The rotor plate of a tube mixer; tubes are clipped to both faces.

- Datum: the rotor's axis, in the middle of the sheet.
- Clips: they grip sheet 1.2 thick. Each has a neck 2.9 wide and 8 high, a head 4.4 x 9.5 behind the sheet, and wings reaching 15.2 to each side. They go in and out without tools, and sit with their outer end 33.5 from the axis.
- Tubes: 50 ml with 35 mm caps, 15 ml and 1.5 ml, in any mix.
- Axle stubs: 8 mm, with a flat 25 long on the front face and M3 threads 6 and 18 inside each end of the plate.
- Length: 364.5 mm between spring cup and coupling. The spring takes 20.5 at the left; 10 must stay free at the right for lifting out.
- Load: 20 N of tubes, reversing each turn.
- Handled with gloves, washed, wiped with ethanol.
- 3,000 a year.

Clips that move without tools suggest keyholes: 4.8 mm wide from 11 to 22 mm off the axis for the head, then 3.1 for the neck, ending at 33.5. There are two rows of 32 at a pitch of 10.3. Four pitches, 41 mm, let two 35 mm caps pass each other.

The room left is 364.5 - 20.5 - 10, so the plate is 334 long. Flat 1.2 mm sheet would sag about 4.5 mm under 20 N, so both long edges are folded back to a depth of 8. At 78 mm high, the folds clear the clips' heads.

I choose 304 stainless for washing, punched on a turret and then folded. The 3.1 mm screw holes are close, which keeps the stubs in line. Rim and slots are broken by 0.2 mm on both faces, for gloves and for the acetal clips.

The part in build123d (millimetres):

```python
"""Paddle."""

from build123d import *

PADDLE_L, PADDLE_H, SHEET = 334, 78, 1.2
FLANGE = 8  # depth of the folded edges
BEND_R = SHEET
EDGE_BREAK = 0.2  # brushed onto the cut edges of rim and slots, for gloves and clips
SLOTS, PITCH = 32, 10.3
SLOT_IN, SLOT_STEP, SLOT_OUT = 11, 22, 33.5  # from the axis
SLOT_WIDE, SLOT_NARROW = 4.8, 3.1
KEYHOLE = [(SLOT_WIDE / 2, SLOT_IN, 2.2), (SLOT_WIDE / 2, SLOT_STEP, 1.5), (SLOT_NARROW / 2, SLOT_STEP + 2, 1.5), (SLOT_NARROW / 2, SLOT_OUT, 1.4)]
STUB_HOLES = (6, 18)
STUB_CLEAR = 3.1  # close holes in the paddle keep the stubs within 0.5 degrees of its axis
LAP_XS = [s * (PADDLE_L / 2 - x) for s in (-1, 1) for x in STUB_HOLES]


def both_sides(corners):
    """The corners (x, y, radius) of an outline's right half, and their mirror images."""
    return corners + [(-x, y, r) for x, y, r in reversed(corners)]


def rounded(corners):
    with BuildSketch() as outline:
        Polygon(*[(x, y) for x, y, _ in corners], align=None)
        for x, y, radius in corners:
            fillet(outline.vertices().sort_by_distance((x, y))[0], radius)
    return outline.sketch


def keyhole():
    """The room of one upper slot, with its edges broken on both faces."""
    with BuildPart() as sheet:
        Box(PITCH, SHEET, PADDLE_H)
        with BuildSketch(Plane.XZ):
            add(rounded(both_sides(KEYHOLE)))
        extrude(amount=SHEET, both=True, mode=Mode.SUBTRACT)
        chamfer(sheet.edges(Select.LAST).filter_by(Plane.XZ), EDGE_BREAK)
    return Box(PITCH, SHEET, PADDLE_H) - sheet.part


slot = keyhole()
with BuildPart() as paddle:
    with BuildSketch(Plane.YZ) as section:  # both long edges are folded back
        with Locations((-SHEET / 2, 0)):
            Rectangle(FLANGE, PADDLE_H, align=(Align.MIN, Align.CENTER))
        fillet(section.vertices().group_by(Axis.X)[0], BEND_R + SHEET)
        with Locations((SHEET / 2, 0)):
            RectangleRounded(2 * FLANGE, PADDLE_H - 2 * SHEET, BEND_R, align=(Align.MIN, Align.CENTER), mode=Mode.SUBTRACT)
    extrude(amount=PADDLE_L / 2, both=True)
    cut_faces = paddle.faces().filter_by(Axis.X) + paddle.faces().group_by(Axis.Y)[-1]
    chamfer(cut_faces.edges(), EDGE_BREAK)
    with BuildSketch(Plane.XZ):
        with Locations(*[(x, 0) for x in LAP_XS]):
            Circle(STUB_CLEAR / 2)
    extrude(amount=SHEET, both=True, mode=Mode.SUBTRACT)
    with GridLocations(PITCH, 0, SLOTS, 1):
        add([slot, slot.rotate(Axis.Y, 180)], mode=Mode.SUBTRACT)

result = paddle.part
```
